A 16 mm air cylinder is closed at its rear by this part. Distances run inward from the housing's rear face.
- Seat: 18 mm bore, ending in a step 6.15 mm deep.
- A DIN 472 18 x 1 ring holds the part from outside; the ring's inner face is at 2.5 mm.
- Sealing: one O-ring, 16 x 1, against the seat.
- A 14 mm bumper on the piston strikes the part at 6.5 mm, which sets the end of the stroke.
- Air enters the bore through a 2.1 mm hole centred at 8 mm and must get round the bumper.
- Loads: 1.5 MPa proof pressure, and 855 N from the bumper.
- Filtered air, -10 to 60 °C; 20,000 a year.

The ring and the bumper leave 4 mm of length, so this is a plain disc turned from 6061-T6 bar. The rim is 17.9 mm across and 3.5 thick. That leaves 0.15 mm of end play before the step, so the ring can always spring home.

The O-ring groove has a 16.4 mm root. Between it and the 18 mm seat are 0.8 mm for a 1 mm cord, a squeeze of a fifth. The groove is 1.4 wide, with a 1 mm land on the pressure side.

A nose 14 mm across stands 0.5 mm beyond the rim and meets the bumper. Being no wider than the bumper, it leaves a ring-shaped space for the port's air. Proof pressure on the seat is 1.5 x 254 = 381 N, so the 855 N knock governs the ring.

CAD program (FreeCAD, mm):

```python
"""Head cover. The face that bears on the retaining ring lies on z = 0, 2.5 mm inside the housing's rear face; z runs inward."""

import FreeCAD as App
import Part
from FreeCAD import Vector

EDGE = 0.3  # broken edges
SEAT_D = 18  # bore in the housing
COVER_RIM = 3.5
COVER_D, NOSE_D = SEAT_D - 0.1, 14  # the rim has 0.1 of play in its seat
COVER_NOSE = 0.5
GASKET_ROOT = 16.4
GASKET_GROOVE_W = 1.4
GASKET_LAND = 1


def ring_groove(root_d, outer_d, z, width):
    """The solid of a groove between two diameters."""
    outer = Part.makeCylinder(outer_d / 2, width, Vector(0, 0, z))
    root = Part.makeCylinder(root_d / 2, width, Vector(0, 0, z))
    return outer.cut(root)


def gasket_z(rim):
    """Where a cover's gasket groove starts."""
    return rim - GASKET_LAND - GASKET_GROOVE_W


rim = COVER_RIM
nose = COVER_NOSE

cover = Part.makeCylinder(COVER_D / 2, rim)
cover = cover.makeChamfer(EDGE, [max(cover.Edges, key=lambda e: e.CenterOfMass.z)])
cover = cover.fuse(Part.makeCylinder(NOSE_D / 2, rim + nose)).removeSplitter()
cover = cover.makeChamfer(EDGE, [max(cover.Edges, key=lambda e: e.CenterOfMass.z)])
cover = cover.cut(ring_groove(GASKET_ROOT, SEAT_D, gasket_z(rim), GASKET_GROOVE_W))

result = cover
Part.show(result)
```
